Holds both headlights under the bow of a model submarine. One a year.

- Datum: the plane of the lamps' back faces, on the centreline, at the height of the mounting flat.
- The flat faces down under a round collar of 88 mm. It is about 12 mm long and 12 mm wide, with two M2 threads 4 mm behind the datum and 4 mm to each side.
- Lamps: 20 mm wide, 11 high, 11 long, pointing ahead, 50 mm apart between centres, which lie 3.9 mm below the flat.
- Each lamp takes one 2.2 mm tapping screw in its outer side, 3 mm ahead of the datum and 5.9 mm below the flat. It must not swivel on that screw when its front is pushed up.
- Load: 20 N upward under one lamp, when the boat is lifted by it.
- Pool water.

One strip of brass sheet, laser-cut and bent twice, reaches both lamps and doesn't rust. The ears stand 70 mm apart inside, which is the width over the lamps, and each has a 2.4 mm hole for its screw. They reach 6.5 mm ahead of the datum to get round that hole.

The strip's front edge lies on the datum, so each lamp's back rests against it. That edge stops the lamp from swivelling nose-up on its single screw.

The strip is 8 mm deep and 1.52 mm thick. Under the collar it widens to a tab, 11 by 15 mm, with two 2.4 mm holes. Just outside the tab, 20 N × 17.5 mm on a section modulus of 3.1 mm³ gives about 114 MPa, and the lamp's forward reach adds some twist. That is too near the yield of annealed brass, so the sheet has to be bought half-hard. The inner bend radius of 1.5 mm is about the sheet's thickness.

CAD program (CadQuery, mm):

```python
"""Lamp bracket. Its top lies on z = 0 and its front edge on x = 0."""

import cadquery as cq

CLEAR = {2: 2.4, 2.5: 2.9, 3: 3.2, 4: 4.5}
PORT, STARBOARD = -1, 1
SIDES = (PORT, STARBOARD)
LAMP_W = 20
LAMP_X = -94
LAMP_Y = 25
LAMP_Z = -47.5
LAMP_SCREW_Z = -2
LAMP_SCREW_BACK = 3
BRACKET_T, BRACKET_BEND, BRACKET_L, BRACKET_TAB = 1.52, 1.5, 8, (11, 15)
BRACKET_Z, BRACKET_SCREWS = -43.6, [(-90, side * 4) for side in SIDES]  # on a flat under the collar
EAR_TOP, EAR_BOTTOM, EAR_REACH = -46.8, -52.5, 6.5
BOARD_HOLE = 2.4
EAR_Y = LAMP_Y + LAMP_W / 2
EAR_HOLE = (-LAMP_SCREW_BACK, LAMP_Z + LAMP_SCREW_Z - BRACKET_Z)
EAR_CORNERS = [(0, -BRACKET_T - BRACKET_BEND), (0, EAR_TOP - BRACKET_Z), (-EAR_REACH, EAR_TOP - BRACKET_Z), (-EAR_REACH, EAR_BOTTOM - BRACKET_Z),
               (3, EAR_BOTTOM - BRACKET_Z), (BRACKET_L, -7), (BRACKET_L, -BRACKET_T - BRACKET_BEND)]

drop = BRACKET_T + BRACKET_BEND
flat = EAR_Y - BRACKET_BEND
strip = (
    cq.Workplane("YZ")
    .moveTo(-EAR_Y - BRACKET_T, -drop)
    .radiusArc((-flat, 0), drop)
    .lineTo(flat, 0)
    .radiusArc((EAR_Y + BRACKET_T, -drop), drop)
    .lineTo(EAR_Y, -drop)
    .radiusArc((flat, -BRACKET_T), -BRACKET_BEND)
    .lineTo(-flat, -BRACKET_T)
    .radiusArc((-EAR_Y, -drop), -BRACKET_BEND)
    .close()
    .extrude(BRACKET_L)
)
tab = (
    cq.Workplane("XY")
    .rect(*BRACKET_TAB, centered=(False, True))
    .extrude(-BRACKET_T)
    .edges("|Z and >X")
    .fillet(2)
)
ear = (
    cq.Workplane("XZ", origin=(0, -EAR_Y, 0))
    .polyline(EAR_CORNERS)
    .close()
    .moveTo(*EAR_HOLE)
    .circle(BOARD_HOLE / 2)
    .extrude(BRACKET_T)
)
bracket = (
    strip.union(tab)
    .union(ear)
    .union(ear.mirror("XZ"))
    .faces(">Z")
    .workplane(origin=(0, 0, 0))
    .pushPoints([(x - LAMP_X, y) for x, y in BRACKET_SCREWS])
    .hole(CLEAR[2])
)

result = bracket
```
